- Closes the cell compartment in the back of a toy controller.
- Datum: middle of the compartment on the outer back face, z inward, y toward the screw; mm.
- Opening: 53.6 x 35.2 and 1.5 deep, with an ear recess 9.0 wide running to y 26.0.
- Near edge: behind the 1.5 thick rim, two windows at x ±12, 6.4 wide, reach 2 beyond the opening.
- Screw: at y 21.5, into a boss whose face is at z 3.0, in a recess 7.2 across. 2 mm thread, head 3.8 x 1.7, and a waist 1.4 across and 5.5 long under the head.
- Toy rules: it opens only with a tool, and the screw must stay with the door.
- Load: three loose 11 g cells when the controller is dropped. Their springs push sideways, not on the door.
- 200,000 a year.

A tool is needed at one point only, so the near edge hooks in and a single screw holds the far one. The door is a 1.5 mm ABS plate, injection moulded, flush with the back and with 0.2 mm of gap round it.

Two tongues, 6 mm wide, reach 1.4 mm past the near edge and over the rim. Set at x ±12, they hold that edge against falling cells. The door goes in tilted, then swings shut.

At the ear the plate deepens into a 6.6 mm cup that rests on the boss at z 3.0. The screw's head sinks to a seat at z 1.8, just below the outer face, with 1.2 mm of plastic under it. The hole there is 1.7 mm. The 2 mm thread is driven through it once; after that the 1.4 mm waist turns freely and the thread can't fall back out.

CAD program (build123d, mm):

```python
"""Battery door. The brief's datum, the middle of the compartment, lies at y = CELLS_Y = -18 here; x and z are the same."""

import math
from build123d import *

DRAFT = 1.5
CASE_WELL = 4.3
CELLS_Y = -18
CELLS_PITCH = 10.8
HOLD_X = 25.4
DOOR_T, DOOR_LAP, DOOR_SCREW_Y, DOOR_CUP_D, DOOR_CUP_H, DOOR_SEAT, DOOR_TONGUE_X, DOOR_TONGUE_W = 1.5, 1.2, 21.5, 6.6, 3, 1.8, 12, 6
DOOR_HOLE = 1.7


def lean(height, angle=DRAFT):
    return height * math.tan(math.radians(angle))


def turned(points, rounds=()):
    """A solid of revolution about z through (radius, z) points; rounds: (index of a point, radius)."""
    with BuildPart() as solid:
        with BuildSketch(Plane.XZ) as half:
            with BuildLine():
                Polyline(*points, close=True)
            make_face()
            for index, radius in rounds:
                fillet(half.vertices().sort_by_distance(points[index])[0], radius)
        revolve(axis=Axis.Z)
    return solid.part


def peg(d, z0, z1, angle=DRAFT):
    """A round boss or core pin, d across at z0 and slimmer toward z1."""
    return turned([(0, z0), (d / 2, z0), (d / 2 - lean(abs(z1 - z0), angle), z1), (0, z1)])


def pad(w, l, z0, z1, r=0, at=(0, 0), angle=DRAFT):
    """A block or pocket, w by l at z0 and smaller toward z1."""
    less = lean(abs(z1 - z0), angle)
    with BuildPart() as solid:
        for z, inset in ((z0, 0), (z1, less)):
            with BuildSketch(Plane.XY.offset(z)), Locations(at):
                if r:
                    RectangleRounded(w - 2 * inset, l - 2 * inset, r - inset)
                else:
                    Rectangle(w - 2 * inset, l - 2 * inset)
        loft(ruled=True)
    return solid.part


def hatch(more, z0, z1):
    """The outline of the battery door with the ear for its screw."""
    with BuildPart() as solid:
        add(pad(2 * (HOLD_X + DOOR_LAP + more), 3 * CELLS_PITCH + 2 * (DOOR_LAP + more), z0, z1, r=1.5 + more, at=(0, CELLS_Y)))
        add(pad(DOOR_CUP_D + 2 + 2 * more, 2 * DOOR_CUP_D + 2 + 2 * more, z0, z1, r=3 + more, at=(0, CELLS_Y + DOOR_SCREW_Y - DOOR_CUP_D / 2)))
    return solid.part


near = CELLS_Y - 1.5 * CELLS_PITCH - DOOR_LAP
with BuildPart() as door:
    add(hatch(0, 0, DOOR_T))
    with Locations((0, CELLS_Y + DOOR_SCREW_Y)):
        add(peg(DOOR_CUP_D, DOOR_T, DOOR_CUP_H))
        add([peg(CASE_WELL, 0, DOOR_SEAT), peg(DOOR_HOLE, DOOR_SEAT, DOOR_CUP_H, 0)], mode=Mode.SUBTRACT)
    for x in (DOOR_TONGUE_X, -DOOR_TONGUE_X):
        with BuildSketch(Plane.YZ.offset(x)), Locations((near, DOOR_T)):
            Polygon((0.1, 0), (1.4, 0), (1.2, 1.4), (-1.4, 1.4), (-1.4, 0.6), (-0.8, 0.2), (0.1, 0.2), align=None)
        extrude(amount=DOOR_TONGUE_W / 2, both=True)

result = door.part
```
